This is the first gear of a servo's train, fixed on the motor's plain 1.5 mm shaft. It turns at up to 24,100 rpm and passes 7.1 mN m at stall, in both directions.

Heights are from the motor's mounting face. The motor's nose is 5 mm across and 1.0 high, and the shaft ends at 2.95. A fixed roof lies at 3.25, and the wall round the pinion has a 5.06 mm bore, open toward the wheel.

The wheel has 45 teeth, module 0.3, 20 degrees, profile shift −0.4, on a centre distance of 8.25 mm. Its face lies from 1.8 to 2.7 and can float up by 0.2. The ratio is 4.5:1. It runs in grease. We use 20,000 a year.

45 teeth at 4.5:1 means ten teeth here. At 20 degrees a ten-tooth pinion is undercut unless it is shifted by about 0.41 modules. I shift it by +0.4, which also balances the wheel's −0.4 and keeps the centres at 8.25 mm.

The tooth force is small, 7.1 / 1.5 = 4.7 N, so free-cutting brass is enough. It turns, reams and hobs quickly.

The tips are 3.84 mm across and the roots 2.49 mm. The bore is 1.48 mm, a 0.02 mm press on the shaft, which leaves 0.5 mm of wall under the teeth. There is no room for a set screw or a hub.

At 1.8 mm long it runs from 1.15 to the shaft's end at 2.95. That clears the motor's nose by 0.15 mm and covers the wheel's face even when it floats.

CAD program (CadQuery, mm):

```python
"""Motor pinion. z = 0 is its lower end, 1.15 mm above the motor's mounting face."""

from math import acos, cos, pi, radians, sin, sqrt, tan
import cadquery as cq


class Gear:
    """Involute spur teeth; the shift is in modules, the backlash comes off each tooth."""

    def __init__(self, module, teeth, shift, backlash=0.015, pressure=20):
        self.module = module
        self.teeth = teeth
        self.shift = shift
        self.backlash = backlash
        self.pressure = pressure

    @property
    def pitch_d(self):
        return self.module * self.teeth

    @property
    def tip_d(self):
        return self.pitch_d + 2 * self.module * (1 + self.shift)

    @property
    def root_d(self):
        return self.tip_d - 4.5 * self.module


MOTOR_PINION = Gear(0.3, 10, 0.4)
MOTOR_PINION_L = 1.8
MOTOR_SHAFT = 1.5
MOTOR_PINION_BORE = MOTOR_SHAFT - 0.02


def polar(r, angle):
    return r * cos(angle), r * sin(angle)


def flank(gear, top_d, steps):
    """Radius and half the tooth's angle, from the root up the involute to top_d."""
    pressure = radians(gear.pressure)
    base = gear.pitch_d / 2 * cos(pressure)
    thickness = gear.module * (pi / 2 + 2 * gear.shift * tan(pressure)) - gear.backlash
    start = max(base, gear.root_d / 2)
    rolls = [tan(acos(base / r)) for r in (start, top_d / 2)]
    points = []
    for k in range(steps + 1):
        roll = rolls[0] + (rolls[1] - rolls[0]) * sqrt(k / steps)
        r = base * sqrt(1 + roll**2)
        points.append((r, thickness / gear.pitch_d + tan(pressure) - pressure - roll + acos(base / r)))
    return points


def teeth(gear, plane="XY"):
    """The toothed outline, with the middle of a tooth on +x."""
    side, root, pitch = flank(gear, gear.tip_d, 4), gear.root_d / 2, 2 * pi / gear.teeth
    foot = side[0][1]
    undercut = side[0][0] > root + 1e-6
    wheel = cq.Workplane(plane).moveTo(*polar(root, -foot))
    for k in range(gear.teeth):
        mid = k * pitch
        rising = [polar(r, mid - a) for r, a in side]
        falling = [polar(r, mid + a) for r, a in reversed(side)]
        if undercut:
            wheel = wheel.lineTo(*rising[0])
        wheel = (
            wheel.spline(rising[1:], includeCurrent=True)
            .threePointArc(polar(gear.tip_d / 2, mid), falling[0])
            .spline(falling[1:], includeCurrent=True)
        )
        if undercut:
            wheel = wheel.lineTo(*polar(root, mid + foot))
        wheel = wheel.threePointArc(polar(root, mid + pitch / 2), polar(root, mid + pitch - foot))
    return wheel.close()


gear = MOTOR_PINION
length = MOTOR_PINION_L
bore = MOTOR_PINION_BORE

result = teeth(gear).extrude(length).cut(cq.Workplane("XY").circle(bore / 2).extrude(length))
```
